This cover closes the gear room of a micro servo, carries its output bearing and fixes the servo to a bracket; 200,000 a year, used dry. Heights count from its joint with the case below, 12 x 22.3 mm, and y from the middle. The case's deck rises 0.6 mm into the cover, and six tabs on it, 1.8 mm high and 10.36 x 20.66 mm over their outer faces, locate the cover by its inner walls. The bracket's screws stand at y = ±14 and need 2 mm holes. Four 1.2 mm thread-forming screws rise 4.7 mm at x ±4.55, y ±9.7. At y = -5.15 a 9.9 mm wheel turns up to 8.35 mm, under a bush of 6 mm outside diameter from 8.6 to 10.5 mm, loaded with 53 N; a 4.94 mm shaft leaves through the top, and a horn turns above 11.2 mm. A 1 mm pin on the wheel, 3.6 mm from its axis and 9.35 mm high, must be stopped at 95° each way from its mid position, on the -y side of that axis, against 49 N. At y = 0.85 a 1.2 mm axle ends at 10.2 mm with 33 N on that end; its gear is 9.88 mm wide up to 4.45 mm and 3.18 mm wide above, and reaches 8.45 mm. Under the 9.9 mm wheel, on the same axis, a 10.04 mm wheel turns up to 2.85 mm. A label 0.1 mm thick goes on top.

The cover has to be a bracket, a bearing housing and a stop at once, so I mould it in glass-filled nylon, with 0.5° draft and walls of 0.8 mm.

Only the last wheel, its pinion and the bush need the height. The roof therefore stays at 7 mm, and an 11.8 mm turret with a 5.7 mm lobe rises to 11 mm around them. The bush is pressed 0.05 mm tight into the turret against a shoulder, which takes a pull on the shaft.

The axle's blind seat is reamed. It bears on about 1.1 mm of length: 33 / (1.2 x 1.1) = 25 MPa, which the nylon carries. A rib 1.5 mm thick crosses the turret, with two cups where the stop pin lands.

The ears are 2.3 mm thick, and a 1.2 mm slot opens each hole. Screw pilots of 1.05 mm run 6 mm deep, so the screws never bottom. The label lies in a 0.1 mm recess.

The lobe is flat on top, over the axle too: a pip of only 0.2 mm there would reach 11.2 mm and leave the horn no gap. At 11 mm the lobe clears the horn by 0.2 mm, and 0.34 mm of nylon closes the point of the axle's seat.

The part in CadQuery (millimetres):

```python
"""Top cover. Gear cover with ears, turret and lobe. Origin: the middle of the joint with the case below (the upper seam).

Levels among the constants, such as turret_top, count from the servo's base, 16.2 below the origin."""

from math import cos, radians, sin, tan
import cadquery as cq

case_w, case_l, case_h = 12, 22.3, 23.2
corner_r, edge_r, blend_r = 0.9, 0.3, 0.2
upper_seam = 16.2
draft = 0.5
wall = 0.8
lead_in, end_chamfer, edge_break = 0.3, 0.2, 0.1  # on seats and pilots, on axles and their bores, and on thin walls
ear_span, ear_t, ear_r = 32.6, 2.3, 0.8
ear_pitch, ear_hole, ear_slot = 28, 2, 1.2
turret_d, turret_top, turret_bore = 11.8, 27.2, 5.3  # the horn turns 0.2 above the turret and its lobe
lobe_d, waist_r = 5.7, 0.4
label_w, label_l, label_t, label_r, label_y, label_play = 9.2, 5.2, 0.1, 0.5, 7.9, 0.1
output_y = -case_l / 2 + case_w / 2
centres = 6  # output to gear pin
pin_y = output_y + centres
stop_angle = 95  # each way from mid travel; the potentiometer's track reaches 110
screw_inset = 1.45
screw_pilot = 1.05
pilot_depth = 6
screw_x, screw_y = case_w / 2 - screw_inset, case_l / 2 - screw_inset
boss_r = 1.2
wheel_a_face, pinion_a_face = 0.8, 1.55
wheel_b_face, pinion_b_face = 0.8, 1.8
wheel_c_face, pinion_c_face = 1.2, 4
output_wheel_face = 3.5
boss_h = 0.1
wheel_gap = 0.4
end_play, top_play = 0.05, 0.15  # at each thrust face of a stack, and over it
pin_d, pin_l, pin_z, pin_play, pin_float = 1.2, 11, 15.4, 0.01, 0.1  # both seats are reamed
bush_d = 6
bush_tight = 0.05
bush_top = 26.7
stop_d = 1
stop_h = 1
stop_r = 3.6
stop_rib, stop_cup = 1.5, 0.25  # the rib across the turret, and the two cups in it where the pin lands
deck_z = 15.7
deck_t = 1.1
thrust_h = 0.2
deck_top = deck_z + deck_t
gear_a_z = deck_top + thrust_h + end_play
gear_c_z = gear_a_z + wheel_a_face + pinion_a_face + end_play
gear_b_z = gear_a_z + wheel_a_face + wheel_gap
output_z = gear_b_z + wheel_b_face + pinion_b_face + 2 * end_play
wheel_top = output_z + boss_h + output_wheel_face
track_ceiling = wheel_top + stop_h + boss_h + top_play
lobe_ceiling = gear_c_z + wheel_c_face + pinion_c_face + top_play
pin_top = pin_z + pin_l + pin_float
slope = tan(radians(draft))
drill_point = tan(radians(90 - 118 / 2))
screw_places = [(sx * screw_x, sy * screw_y) for sy in (-1, 1) for sx in (-1, 1)]


def polar(radius, angle):
    return radius * cos(angle), radius * sin(angle)


def rounded(width, length, radius):
    """A rectangle with rounded corners."""
    return cq.Sketch().rect(width, length).vertices().fillet(radius)


def turned(profile):
    """The solid of a half section (radius, z) about z."""
    return cq.Workplane("XZ").polyline(profile).close().revolve(360, (0, 0, 0), (0, 1, 0))


def corner_bosses(radius):
    """The top cover's four screw bosses, each run out into its corner."""
    return (
        cq.Sketch()
        .rarray(2 * (screw_x + wall), 2 * (screw_y + wall), 2, 2)
        .rect(2 * (wall + radius), 2 * (wall + radius))
        .reset()
        .vertices()
        .fillet(radius)
    )


def foot_blend(upright, z, flat):
    """The hollow blend where upright rises from the level z, as far as the flat (width, length, corner radius) reaches."""
    blend = (
        cq.Workplane(origin=(0, 0, z - blend_r))
        .box(ear_span, 2 * ear_span, blend_r, centered=(True, True, False))
        .union(upright)
    )
    level = blend.faces("|Z").filter(lambda face: abs(face.Center().z - z) < 0.01).val()
    reach = cq.Workplane(origin=(0, 0, z - blend_r / 2)).placeSketch(rounded(*flat)).extrude(2 * blend_r)
    return blend.newObject(level.innerWires()[0].Edges()).fillet(blend_r).intersect(reach)


def blind_hole(diameter, depth, c=lead_in):
    """A flat-ended hole along +z, with a lead-in at its mouth."""
    r = diameter / 2
    return turned([(0, 0), (r + c, 0), (r, c), (r, depth), (0, depth)])


def reamed_seat(depth):
    """The gear pin's seat along +z, with a lead-in and the drill's point."""
    r = (pin_d + pin_play) / 2
    return turned([(0, 0), (r + lead_in, 0), (r, lead_in), (r, depth), (0, depth + r * drill_point)])


deck, top, ceiling = case_h - upper_seam, turret_top - upper_seam, lobe_ceiling - upper_seam
roof, rise = deck - wall - label_t, turret_top - case_h + 2 * edge_r

ears = (
    cq.Workplane()
    .placeSketch(rounded(case_w, ear_span, ear_r))
    .extrude(ear_t, taper=draft)
    .faces(">Z")
    .edges()
    .fillet(blend_r)
)

drum, lobe = [
    cq.Solid.makeCone(d / 2, d / 2 - rise * slope, rise, cq.Vector(0, y, top - rise))
    for y, d in ((output_y, turret_d), (pin_y, lobe_d))
]
turret = (
    cq.Workplane(obj=drum)
    .union(lobe)
    .edges()
    .filter(lambda edge: edge.BoundingBox().zlen > rise / 2 and output_y + edge_r < edge.Center().y < pin_y - edge_r)
    .fillet(waist_r)
    .faces(">Z")
    .edges()
    .fillet(blend_r)
)

room = (
    cq.Workplane()
    .rect(case_w - 2 * wall, case_l - 2 * wall)
    .extrude(roof, taper=draft)
    .faces(">Z")
    .edges()
    .fillet(blend_r)
    .cut(cq.Workplane().placeSketch(corner_bosses(boss_r)).extrude(roof, taper=-draft))
)
for y, r, z in ((output_y, turret_d / 2 - wall, top - wall), (pin_y, lobe_d / 2 - wall, ceiling)):
    # from under the roof's blend, which would stand in the wheel's way
    foot = cq.Vector(0, y, roof - 2 * blend_r)
    room = room.union(cq.Solid.makeCone(r, r - (z - roof) * slope, z - roof + 2 * blend_r, foot))
# boss of the bush
room = room.cut(
    cq.Workplane(origin=(0, output_y, track_ceiling - upper_seam)).circle(bush_d / 2 + wall).extrude(top)
)
# behind the stop rib it comes lower, and is tied to the pin's boss
stop_x, stop_y = polar(stop_r, radians(stop_angle - 90))
rib_y = output_y + stop_y + stop_d / 2 - stop_cup
level = cq.Workplane(origin=(0, 0, ceiling))
low_boss = (
    level.center(0, output_y)
    .circle(bush_d / 2 + wall)
    .extrude(top)
    .cut(cq.Workplane(origin=(0, rib_y - case_l / 2, ceiling)).rect(case_w, case_l).extrude(top))
    .union(cq.Workplane(origin=(0, rib_y + stop_rib / 2, ceiling)).rect(case_w, stop_rib).extrude(top))
    .union(cq.Workplane(origin=(0, pin_y, ceiling)).circle(lobe_d / 2 - wall / 2).extrude(top))
)
# cups for the stop pin
cups = (
    level.pushPoints([(side * stop_x, output_y + stop_y) for side in (-1, 1)])
    .circle(stop_d / 2)
    .extrude(track_ceiling - lobe_ceiling)
)
room = room.cut(low_boss).union(cups)

cover = (
    cq.Workplane()
    .placeSketch(rounded(case_w, case_l, corner_r))
    .extrude(deck, taper=draft)
    .faces(">Z")
    .edges()
    .fillet(edge_r)
)
deck_inset = edge_r + deck * slope
cover = (
    cover.union(foot_blend(cover, ear_t, (case_w - 2 * edge_r, ear_span - 2 * ear_r, ear_r)))
    .union(ears)
    .union(turret)
    .union(foot_blend(turret, deck, (case_w - 2 * deck_inset, case_l - 2 * deck_inset, corner_r)))
    .cut(room)
)
# recess for the label
cover = cover.cut(
    cq.Workplane(origin=(0, label_y, deck - label_t))
    .placeSketch(rounded(label_w + 2 * label_play, label_l + 2 * label_play, label_r + label_play))
    .extrude(label_t)
)
# slotted holes of the ears
cover = cover.cut(
    cq.Workplane().pushPoints([(0, -ear_pitch / 2), (0, ear_pitch / 2)]).circle(ear_hole / 2).extrude(ear_t)
).cut(
    cq.Workplane()
    .pushPoints([(0, -ear_span / 2), (0, ear_span / 2)])
    .rect(ear_slot, ear_span - ear_pitch)
    .extrude(ear_t)
)
# seat of the bush, and the spline's way out
bore_r, shoulder = (bush_d - bush_tight) / 2, bush_top - upper_seam
bush_seat = turned([(0, ceiling), (bore_r + edge_break, ceiling), (bore_r, ceiling + lead_in), (bore_r, shoulder),
                    (turret_bore / 2, shoulder), (turret_bore / 2, top), (0, top)])
cover = cover.cut(bush_seat.translate((0, output_y, 0)))
cover = cover.cut(reamed_seat(pin_top - lobe_ceiling).translate((0, pin_y, ceiling)))
for x, y in screw_places:
    cover = cover.cut(blind_hole(screw_pilot, pilot_depth, end_chamfer).translate((x, y, 0)))

result = cover
```
